Inside a hollow robot joint, this piece separates the motor from the brake, and carries the brake and the rotor's rear bearing. z = 0 is a step in the housing, +z toward the brake; angles are about the joint's axis.

- Housing bore: 115 below the step, 140 above. Four M4 screws on a 128 circle, from 22.5°.
- The stator, 115 across, is glued into the housing and ends at z -9; its windings reach 109 across.
- A ball bearing 35 x 47 x 7 sits at z 1 to 8, under a spring washer that ends at z 9. Its outer ring must slide.
- Brake: 84 across, seated at z 9, centred, three M4 on a 76 circle from 60°. It holds 3.2 N m.
- Standing at z 10: four M3 pillars on a 94 circle from 45°, and a heat-carrying block with M3 screws at (-18, -49) and (-18, -57).
- Leads pass at 0° in a way 22 wide, outside the brake.
- 240 a year.

Nearly every interface is a circle on one axis, so I turn it from 6061 bar. Aluminium also carries the block's heat out to the housing.

The disc is 138 across and 10 mm thick. A skirt, 114.97 across and 8.5 mm long, centres it in the housing's bore and ends 0.5 clear of the stator's rim. At 9 mm it would end exactly at the rim, and a stator that stands 0.1 proud would lift the disc off the step, through which the heat leaves. The glue holds the stator without the skirt's help. The skirt is bored to 110.4, which clears the windings. The bearing's bore is 47.02, so the outer ring can slide under its spring. A recess 84 across and 1 mm deep centres the brake, and all these diameters can be turned true to each other.

The brake's 3.2 N m puts 3.2 / 0.038 / 3 = 28 N on each screw, so threads cut straight in the aluminium suffice, 9 mm deep there. Pillars and block get M3 threads through the full 10 mm.

The leads' notch is 22 wide and starts 43.5 from the axis, 1.5 outside the brake. It runs out through disc and skirt, so leads can be laid in from the side.

The model, in CadQuery:

```python
"""Large brake plate. The housing's step lies at z = 16 here, so every z is 16 more than in the brief."""

import cadquery as cq

CLEAR = {2.5: 2.9, 3: 3.4, 4: 4.5, 5: 5.5, 6: 6.6, 8: 9, 10: 11}
CLOSE = 0.03
LEAD = 0.4
RING_PLAY = 0.02
PLATE_SCREWS_FROM, PILLARS_FROM, BRAKE_SCREWS_FROM = 22.5, 45, 60
BOARD_PCD, BOARD_SCREW = 94, 3
REAR_BEARING = 47
STATOR, CORE_END = 115, 7
PLATE, PLATE_D, PLATE_PCD, PLATE_SCREW = (16, 25), 138, 128, 4
BRAKE_D, BRAKE_PCD, BRAKE_SCREW = 84, 76, 4
WAY = 22
PLATE_RECESS = 1
STATOR_LAND = 2.3
SKIRT_GAP = 0.5  # from the stator's rim, so that the disc seats on the housing's step
BRIDGE_X, BRIDGE_SCREWS, BRIDGE_SCREW = -18, (-49, -57), 3  # leads the large drive's heat to the housing

plate_top = PLATE[1] + PLATE_RECESS
thickness = plate_top - PLATE[0]

# The rear bearing floats in its plain bore.
bore = REAR_BEARING + RING_PLAY
plate = (
    cq.Workplane("XY", origin=(0, 0, PLATE[0]))
    .circle(PLATE_D / 2)
    .circle(bore / 2)
    .extrude(thickness)
    .cut(cq.Workplane("XY", origin=(0, 0, PLATE[1])).circle(BRAKE_D / 2).extrude(PLATE_RECESS))
)
# every rim but the foot of the brake's recess
plate = (
    plate.edges("%CIRCLE")
    .filter(lambda e: abs(e.Center().z - PLATE[1]) > 0.1 or e.radius() < BRAKE_D / 2 - 1)
    .chamfer(0.3)
)

end = CORE_END + SKIRT_GAP
skirt = (
    cq.Workplane("XY", origin=(0, 0, end))
    .circle((STATOR - CLOSE) / 2)
    .circle(STATOR / 2 - STATOR_LAND)
    .extrude(PLATE[0] - end)
    .faces("<Z")
    .edges(cq.selectors.RadiusNthSelector(-1))
    .chamfer(LEAD)
)

# The notch in the brake plate for the motor's leads and the harness: where it begins, and its width.
start, width = BRAKE_D / 2 + 1.5, WAY
notch = (
    cq.Workplane("XY", origin=(start + PLATE_D / 2, 0, CORE_END))
    .rect(PLATE_D, width)
    .extrude(plate_top - CORE_END)
    .edges("|Z")
    .fillet(width / 3)
)

result = plate.union(skirt).cut(notch)

top = cq.Workplane("XY", origin=(0, 0, plate_top))
for pcd, count, first, d in (
    (PLATE_PCD, 4, PLATE_SCREWS_FROM, CLEAR[PLATE_SCREW]),
    (BOARD_PCD, 4, PILLARS_FROM, BOARD_SCREW),
    (BRAKE_PCD, 3, BRAKE_SCREWS_FROM, BRAKE_SCREW),
):
    result = result.cut(top.polarArray(pcd / 2, first, 360, count).circle(d / 2).extrude(-thickness))

result = result.cut(
    top.pushPoints([(BRIDGE_X, y) for y in BRIDGE_SCREWS]).circle(BRIDGE_SCREW / 2).extrude(-thickness)
)
```
